- Job: connect the brush deck of a floor scrubber to the two pairs of link arms that raise it and keep it level.
- Datum: top of the 5 mm steel deck plate, and the vertical plane through both link shafts.
- Shafts: 10 mm, running across the machine, 32.2 and 82.2 mm above the deck.
- Link bushes: their inner faces are 138 mm apart. The part fits between them with little side play.
- The lifting actuator's eye, 20 mm wide, sits at the middle of the upper shaft and pulls with up to 300 N.
- Room: 40 mm ahead of the shaft plane, where the motors begin, and 23 mm behind it, where the links swing. With the deck fully raised, the underside of the chassis plate is 94.9 mm above the deck's top.
- Load when the deck hits an edge: 1,140 N on the lower shaft and 470 N the other way on the upper, fore and aft.
- Splashes and detergent. 1,000 a year.

Two cheeks have to hold two shafts, with the space between them open for the actuator. A U of bent sheet gives both cheeks and a foot in one piece. I use 4 mm S235, laser-cut, bent and welded to the deck plate. Against splashes and detergent it is painted after welding, with the shaft bores masked, since paint would use up their 0.1 mm of play. Rust would too, so the bare bores get waterproof grease when the shafts go in.

The U is 137 mm wide outside, which leaves 0.5 mm to the bush on each side. Its foot runs from 18 mm behind the shafts to 22 mm ahead, inside the room given. Above the bends the cheeks taper from 40 to 26 mm. They end 93.7 mm above the deck, which leaves 1.2 mm under the chassis plate at full lift. That is little for a welded chassis, so the gap must be checked on the first machine.

The weakest section is at the lower hole. There each cheek carries 235 × 50 = 11,750 N·mm on about 36 mm of width less the hole, roughly 14 MPa.

Bending could leave the two sides' holes slightly out of line, and a shaft through four holes would then bind. So the 10.1 mm bores are drilled in line through both cheeks after bending.

The model, in build123d:

```python
"""Deck tower. The origin lies on the floor under the machine's drive axle, with y ahead and z up: the deck's top is at z = 63, and the plane of the shafts at y = 98.9."""

import math
from build123d import *

SIDE = Plane.YZ  # sketches in y, z; heights are x
STEEL_T = 4
BEND_R = 4
DECK_Z = 58
DECK_T = 5
DECK_TOP = DECK_Z + DECK_T
LINK_L = 100
LINK_ANGLE = -8.5
LINK_X = 74
PIVOTS_Z = (110, 160)
TRAIL_ANGLE = 186
DECK_PINS, TRAIL_PINS = ([Vector(0, 0, z) + Vector(0, LINK_L, 0).rotate(Axis.X, angle) for z in PIVOTS_Z] for angle in (LINK_ANGLE, TRAIL_ANGLE))
PIN_HOLE = 10.1
BUSH_FLANGE = 1
PLAY = 0.5
TOWER_X = LINK_X - STEEL_T - BUSH_FLANGE - PLAY


def rounded(points, r=0, grow=0):
    """A polygon with corners of radius r, grown all round."""
    with BuildSketch() as sketch:
        with BuildLine():
            Polyline(*points, close=True)
        make_face()
        if r:
            fillet(sketch.vertices(), r)
        if grow:
            offset(amount=grow)
    return sketch.sketch


def prism(outline, start, end, plane=Plane.XY, draft=0):
    """An outline on a plane, from one height to another; it narrows on the way by the draft."""
    with BuildPart() as block:
        face = plane.offset(start).from_local_coords(outline.face() if outline.face().normal_at().Z > 0 else -outline.face())
        extrude(face if end > start else -face, amount=abs(end - start), taper=draft)
    return block.part


def post(d, start, end, at=(0, 0), plane=Plane.XY, draft=0):
    """A round post or hole of diameter d at its start."""
    seat = Plane(plane.from_local_coords((*at, start)), z_dir=plane.z_dir * (1 if end > start else -1))
    length = abs(end - start)
    return Solid.make_cone(d / 2, d / 2 - length * math.tan(math.radians(draft)), length, seat) if draft else Solid.make_cylinder(d / 2, length, seat)


def folded(points, t):
    """The section of a bent sheet: its face runs through the points, and the metal lies to the left."""
    points = [Vector(p) for p in points]
    normals = [Vector(0, 0, 1).cross(b - a).normalized() for a, b in zip(points, points[1:])]
    back = [p + (a + b) * (t / (1 + a.dot(b))) for p, a, b in zip(points, normals[:1] + normals, normals + normals[-1:])]
    with BuildSketch() as section:
        add(rounded([tuple(p)[:2] for p in points + back[::-1]]))
        for k, (a, b) in enumerate(zip(normals, normals[1:]), 1):
            inner, outer = (back[k], points[k]) if a.cross(b).Z > 0 else (points[k], back[k])
            for corner, r in ((inner, max(BEND_R, t)), (outer, max(BEND_R, t) + t)):
                fillet(section.vertices().sort_by_distance(corner)[0], r)
    return section.sketch


def channel(half, bottom, cheek, bore, spots):
    """A U of sheet across x: its cheeks have that outline in y, z, and bores in line."""
    box = cheek.bounding_box()
    with BuildPart() as bent:
        add(prism(folded([(-half, box.max.Y + 1), (-half, bottom), (half, bottom), (half, box.max.Y + 1)], STEEL_T), -box.max.X - 1, -box.min.X + 1, Plane.XZ))
        add(prism(cheek, -half - 1, half + 1, SIDE), mode=Mode.INTERSECT)
        add([post(d, -half, half, at, SIDE) for d, at in zip(bore, spots)], mode=Mode.SUBTRACT)
    return bent.part


def cheek_outline(span, bottom, corners, r):
    """Square through the bend, then out to rounded corners."""
    above = bottom + STEEL_T + BEND_R + 1
    with BuildSketch() as cheek:
        add(rounded([(span[0], above), (span[0], bottom), (span[1], bottom), (span[1], above), *corners]))
        fillet([cheek.vertices().sort_by_distance((*corner, 0))[0] for corner in corners], r)
    return cheek.sketch


y, top = DECK_PINS[1].Y, DECK_PINS[1].Z + 11.5
cheek = cheek_outline((y - 18, y + 22), DECK_TOP, [(y + 13, top), (y - 13, top)], 11)

result = channel(TOWER_X, DECK_TOP, cheek, (PIN_HOLE, PIN_HOLE), [(pin.Y, pin.Z) for pin in DECK_PINS])
```
